The foot of a counter-top robot arm carries its first turning joint and takes in its only cable. Datum: centre of the underside, z up, mm.
- Counter: M8 bolts at (±74, ±74); 5 mm pins at (63, 63) and (−63, −63). Stay within 200 square.
- Joint flange rests at z 83. Its spigot is 101.93 for 9.2 down, then 100.9 to 13.5 down, with an O-ring for a 101 bore. Twenty radial M4 countersunk screws at z 76.75, from 9°; 3 mm dowel at +y, z 79.5.
- Cover band round the joint: 116 outside, 0.8 thick, M2.5 screw at −y.
- Cable socket: M20 × 1.5 along +x, z 47, seated at x 56, 28 across corners. Its shell earths the base.
- Bottom lid: 128 × 2, M3 button screws on 119 at 45°; foam 110.4/103, 2 thick fitted.
- Harness room: 95 diameter.
- Peak 204 N m, tilting and turning. Splashes. 500 a year.

Five hundred a year suits a sand casting in A356, with one core for the harness room and milling only where something fits.

Four lugs of 13 mm radius surround the bolts, with hollow sides between them; the foot is 174 mm square. The bolts sit in wells on 11 mm of metal. The column's wall is about 4.6 mm at its thinnest. The neck is weakest at the screw holes: even with half its section gone, 204 N m of tilting gives 204,000 / 27,000 = 7.6 MPa, and as much turning 204,000 / 54,000 = 3.8 MPa of shear. Together that is √(7.6² + 3 × 3.8²) = 10 MPa.

The neck is bored 102 mm, then narrows to 101 mm behind the screw holes, so the O-ring passes them untouched. The countersinks lie 0.1 mm deeper than the flange's threads and draw its shoulder down.

A flat inside the column leaves 6 mm for the socket's thread. Underneath, a 5 mm recess takes the lid and its screw heads, and a further 2 mm step sets the foam's squeeze. Paint keeps splashes off the casting. The neck's bore, end face, countersinks and dowel slot, the pin holes, the threads and the socket's seat are masked: paint would jam the flange and the pins, let the neck's screws slacken and could break the earth.

The model, in CadQuery:

```python
"""Base."""

from math import atan2, cos, degrees, hypot, radians, sin, sqrt, tan
import cadquery as cq

SHOULDER_HEIGHT = 155.5
LEAD = 0.4  # lead-in chamfers
PITCH = {3: 0.5}
CLEAR = {4: 4.5, 8: 9}
SUNK_HEAD = 2.24
SUNK = 0.3
SLOT_WIDE = 3.04
SLOT_DEEP = 5.5
SLOT_LEAD = 0.8
NECK_DRAW = 0.1  # a large neck's countersinks lie deeper in it than the threads, so that the cones draw the shoulder tight
SEAL_STEP, SEAL_RAMP, SEAL_LAND = 0.5, 30, 1  # a neck narrows behind its holes, so that the O-ring passes them without touching
SQUEEZED = 2
JOINT_GAP = 0.5
BAND_SHEET = 0.8

# the large drive's neck
DRIVE_R, BAND, SPIGOT = 58, 13, 102
NECK_SCREW, NECK_SCREWS = 4, 20
NECK_SEAL_WIDE = 2
NECK_D, NECK = 2 * (DRIVE_R - BAND_SHEET), BAND - JOINT_GAP
REACH, SEAL_BORE = NECK + 1, SPIGOT - 2 * SEAL_STEP
PILOT = REACH - SEAL_LAND - NECK_SEAL_WIDE - 1.3

DRAFT = 2
MOUTH = 72
BASE_TOP = SHOULDER_HEIGHT - MOUTH - JOINT_GAP
SHOULDER = BASE_TOP - NECK

# the base
COLUMN_R, WAIST = 59, 76
BOLTS, BOLT_SEAT, BOLT_WELL = 148, 11, 14.5
LUG_R, LUG_HIGH = 13, 17
FOOT_HIGH, FOOT_FILLET = 23, 9
PINS = 63
INLET_Z, INLET_X, INLET_D = 47, 56, 29
FOOT_ROOT, FOOT_REACH = COLUMN_R + 1, BOLTS / sqrt(2) + LUG_R + 2

# the cover
COVER_RECESS, COVER_DEEP = 130, 5
COVER_PCD, COVER_GLAND, COVER_ROOM = 119, 111, 103


def polar(r, angle, z=0):
    return cq.Vector(r * cos(radians(angle)), r * sin(radians(angle)), z)


def round_piece(points):
    """A round piece through the (diameter, z) corners of its half section."""
    return cq.Workplane("XZ").polyline([(d / 2, z) for d, z in points]).close().revolve(360, (0, 0, 0), (0, 1, 0))


def cut_neck(part):
    """Bores the neck, slots it for the dowel and drills it."""
    ramp = SEAL_STEP / tan(radians(SEAL_RAMP))
    bore = round_piece([
        (0, 0), (SPIGOT + 2 * LEAD, 0), (SPIGOT, -LEAD), (SPIGOT, -PILOT),
        (SEAL_BORE, -PILOT - ramp), (SEAL_BORE, -REACH - 1), (0, -REACH - 1),
    ]).translate((0, 0, BASE_TOP))

    flank = [(SLOT_WIDE / 2 + SLOT_LEAD + 1, 1), (SLOT_WIDE / 2, -SLOT_LEAD), (SLOT_WIDE / 2, -SLOT_DEEP)]
    slot = (
        cq.Workplane("XZ", origin=(0, DRIVE_R + 1, BASE_TOP))
        .polyline(flank + [(-x, z) for x, z in reversed(flank)])
        .close()
        .extrude(10)
    )

    r, middle = NECK_D / 2, BASE_TOP - NECK / 2
    hole_r, sink_r = CLEAR[NECK_SCREW] / 2, SUNK_HEAD * NECK_SCREW / 2 + SUNK
    countersink = (
        cq.Workplane("XY")
        .polyline([(1, 0), (1, sink_r), (0, sink_r), (hole_r - sink_r, hole_r), (-8, hole_r), (-8, 0)])
        .close()
        .revolve(360, (0, 0, 0), (1, 0, 0))
        .val()
    )
    screws = (
        cq.Workplane("XY", origin=(0, 0, middle - NECK_DRAW))
        .polarArray(r, 180 / NECK_SCREWS, 360, NECK_SCREWS)
        .eachpoint(lambda loc: countersink.moved(loc), True)
    )
    clamp = cq.Workplane("XZ", origin=(0, -r + 7.5, middle)).circle(2.5 / 2).extrude(7.5 + 1)
    return part.cut(bore).cut(slot).cut(screws).cut(clamp)


def base_body():
    """The foot with its four lugs, and the column that rises from it."""
    half = BOLTS / 2
    blend = 2 * degrees(atan2(half + LUG_R - WAIST, half))  # where a lug runs tangent into the hollow sides

    def on_lug(turn, angle):
        return polar(half * sqrt(2), turn + 45) + polar(LUG_R, turn + angle)

    start = on_lug(0, -blend)
    outline = cq.Workplane("XY").moveTo(start.x, start.y)
    for turn in range(0, 360, 90):
        outline = (
            outline
            .threePointArc(on_lug(turn, 45), on_lug(turn, 90 + blend))
            .threePointArc(polar(WAIST, turn + 90), on_lug(turn + 90, -blend))
        )
    body = outline.close().extrude(SHOULDER, taper=DRAFT)

    side = (
        cq.Sketch()
        .polygon([(0, 0), (FOOT_REACH, 0), (FOOT_REACH, LUG_HIGH), (FOOT_ROOT, FOOT_HIGH), (COLUMN_R, SHOULDER), (0, SHOULDER), (0, 0)])
        .vertices(cq.selectors.NearestToPointSelector((FOOT_ROOT, FOOT_HIGH, 0)))
        .fillet(FOOT_FILLET)
        .reset()
    )
    body = body.intersect(cq.Workplane("XZ").placeSketch(side).revolve(360, (0, 0, 0), (0, 1, 0)))

    def on_foot_rim(e):
        ends = (e.startPoint(), e.endPoint())
        return e.BoundingBox().zmin > 10 and all(hypot(p.x, p.y) > WAIST - 2 for p in ends)

    return body.edges().filter(on_foot_rim).fillet(3)


def base_room():
    """The cored room, with a flat behind the inlet"""
    wide, narrow = 2 * COLUMN_R - 9, SPIGOT - 4
    room = round_piece([
        (0, 0), (COVER_ROOM, 0), (COVER_ROOM, 16), (wide, 22), (wide, SHOULDER - 7),
        (narrow, SHOULDER + 1), (narrow, BASE_TOP), (0, BASE_TOP),
    ])
    return room.cut(cq.Workplane("XY", origin=(INLET_X - 6, 0, 0)).box(10, wide, BASE_TOP, centered=(False, True, False)))


base = (
    base_body()
    .union(cq.Workplane("XY", origin=(0, 0, SHOULDER)).circle(NECK_D / 2).extrude(NECK))
    .cut(base_room())
    .cut(cq.Workplane("XY").circle(COVER_RECESS / 2).extrude(COVER_DEEP))
    .cut(cq.Workplane("XY").circle(COVER_GLAND / 2).extrude(COVER_DEEP + SQUEEZED))
)
base = base.faces("<Z").edges().chamfer(LEAD)  # the cut edges of the sole and the bolts' wells are broken
base = cut_neck(base)

# four M8 into the counter
base = (
    base.copyWorkplane(cq.Workplane("XY", origin=(0, 0, FOOT_HIGH)))
    .rarray(BOLTS, BOLTS, 2, 2)
    .cboreHole(CLEAR[8], BOLT_WELL, FOOT_HIGH - BOLT_SEAT)
)

# pins
base = (
    base.copyWorkplane(cq.Workplane("XY", origin=(0, 0, FOOT_HIGH)))
    .pushPoints([(s * PINS, s * PINS) for s in (-1, 1)])
    .hole(5)
)

# cover
core = 3 - PITCH[3]
cover_depth = 7 + 3 * PITCH[3]
cover_hole = round_piece([(0, -1), (3, -1), (3, 7), (core, 7), (core, cover_depth), (0, cover_depth + 0.3 * core)]).val()
base = base.cut(
    cq.Workplane("XY", origin=(0, 0, COVER_DEEP))
    .polarArray(COVER_PCD / 2, 45, 360, 4)
    .eachpoint(lambda loc: cover_hole.moved(loc), True)
)

# inlet
base = (
    base.copyWorkplane(cq.Workplane("YZ", origin=(INLET_X + 8, 0, INLET_Z)))
    .pushPoints([(0, 0)])
    .cboreHole(20, INLET_D, 8, 8 + 11)
)


def on_well_mouth(e):
    p = e.startPoint()
    from_bolt = hypot(abs(p.x) - BOLTS / 2, abs(p.y) - BOLTS / 2)
    return e.BoundingBox().zmin > BOLT_SEAT + 1 and abs(from_bolt - BOLT_WELL / 2) < 0.1


base = base.edges().filter(on_well_mouth).chamfer(LEAD)

result = base
```
